I need the block that ties one end of a drive belt to its carriage and sets the tension; 240 a year. Depths are from the carriage's tool face, lengths from its end.

- Carriage: an 8 mm face plate with a notch 40 wide and 20 long, its inner corners rounded to 3.5. Behind it, a rib at length 50 has two M3 threads, 16 apart at depth 11.2.
- Belt: HTD 5M, 25 wide, tooth lands at depth 17.25, back 1.7 nearer the face. It pulls outward with up to 790 N.
- Its teeth lie in a toothed plate 4 thick and 25 wide, whose 30 wide ears bear on your block's inner end. A steel pad, 24 x 40 x 1.52, lies on the belt's back.
- The block runs in a channel 31.5 wide, floor at depth 24.5.

It needs 3 mm of tensioning travel. Its outer end, at length 7, meets a rubber bumper. The belt must not slip out if a screw loosens.

The block is milled from 6061-T6 and anodised. Its opening for the belt is broached, since a cutter can't leave small corners through 40 mm.

That opening is a closed eye, 25.8 x 7.45 mm. Plate, belt and pad leave only 0.23 mm free, so the teeth can't climb out even with loose screws. Two M4 threads in the roof take set screws that press the pad.

The tongue is 30 mm wide and ends 0.75 mm above the channel's floor. The 39 mm head fits the notch's width, with 3 mm left behind it for tensioning. Its 3 mm chamfers let it use them all: 1.5 mm ones would meet the notch's rounded corners after 2.66 mm, 0.34 mm short. They cut up to 0.5 mm into the mouths of the two jack screws' threads, less than one turn.

Two counterbored holes take long M3 screws into the rib. They sit 5.5 mm above the belt's pull, which would tilt the block. Two M4 jack screws in the head, 7.2 mm higher still, push on the notch: 790 × 5.5 ÷ 7.2 = 600 N. The M3 screws then pull 1,390 N together, or 140 MPa in each.

The part in build123d (millimetres):

```python
"""Belt clamp. z = 0 is the end that meets the bumper, and where the belt comes in; the block runs toward -z.

The carriage's tool face lies at y = -66, and depth runs toward +y.
"""

from build123d import *

LEFT, RIGHT = SIDES = (-1, 1)
Y = Vector(0, 1, 0)
Z = Vector(0, 0, 1)
CLEAR = {3: 3.4, 4: 4.5, 5: 5.5, 6: 6.6, 8: 9}
COUNTERBORE = {3: 6, 4: 7.5, 5: 9.5, 6: 11}
PULLEY_D = 27.5
AXLE_Y = -35
FACE_Y = -66
UNDER_Y = -58
CLAMP_L = 40
CLAMP_HEAD_L = 10
CLAMP_HEAD_W = 39
CLAMP_CHAMFER = 3  # clears the notch's 3.5 corner radii over the whole tensioning travel
TONGUE_W, TONGUE_GAP, EYE_FLOOR_T = 30, 0.3, 2.5
EYE_W, EYE_TOP, EYE_R = 25.8, -52.2, 0.4
TOOTH_PLATE_T = 4
PAD_SCREWS = (-13.5, -29)
LAND_Y = AXLE_Y - PULLEY_D / 2
EYE_FLOOR = LAND_Y + TOOTH_PLATE_T
TONGUE_Y = EYE_FLOOR + EYE_FLOOR_T
TENSION_X = 8
TENSION_Y = -54.8
TENSION_SEAT = 9
JACK_X = 15
JACK_Y = (FACE_Y + UNDER_Y) / 2


def half_section(*points):
    """The outline (radius, z) of a round piece, to revolve about Z."""
    with BuildSketch(Plane.XZ) as outline:
        Polygon(*points, align=None)
    return outline.sketch


def sink(points, way, *outline):
    """Cuts a round tool of this outline (radius, depth) into the piece at each point."""
    tool = Solid.revolve(half_section(*outline).face(), 360, Axis.Z)
    with Locations(*[Plane(p, z_dir=way).location for p in points]):
        add(tool, mode=Mode.SUBTRACT)


def drilled(points, way, d, depth):
    sink(points, way, (0, 0), (d / 2, 0), (d / 2, depth), (0, depth))


def counterbored(points, way, d, seat, depth):
    head, hole = COUNTERBORE[d] / 2, CLEAR[d] / 2
    sink(points, way, (0, 0), (head, 0), (head, seat), (hole, seat), (hole, depth), (0, depth))


def block(x, y, z, mode=Mode.ADD):
    """A box between two values on each axis."""
    with Locations((sum(x) / 2, sum(y) / 2, sum(z) / 2)):
        Box(abs(x[1] - x[0]), abs(y[1] - y[0]), abs(z[1] - z[0]), mode=mode)


def both(half):
    return -half, half


EYE_Y, EYE_H = (EYE_FLOOR + EYE_TOP) / 2, EYE_FLOOR - EYE_TOP

neck = UNDER_Y + TONGUE_GAP
with BuildPart() as piece:
    block(both(CLAMP_HEAD_W / 2), (FACE_Y, neck), (-CLAMP_HEAD_L, 0))
    chamfer(piece.edges().filter_by(Axis.Y).group_by(Axis.Z)[0], CLAMP_CHAMFER)
    block(both(TONGUE_W / 2), (neck, TONGUE_Y), (-CLAMP_L, 0))
    with BuildSketch():
        with Locations((0, EYE_Y)):
            RectangleRounded(EYE_W, EYE_H, EYE_R)
    extrude(amount=-CLAMP_L, mode=Mode.SUBTRACT)
    drilled([(0, neck, z) for z in PAD_SCREWS], Y, 4, EYE_Y - neck)
    counterbored([(s * TENSION_X, TENSION_Y, 0) for s in SIDES], -Z, 3, TENSION_SEAT, CLAMP_L)
    drilled([(s * JACK_X, JACK_Y, 0) for s in SIDES], -Z, 4, CLAMP_HEAD_L)

result = piece.part
```
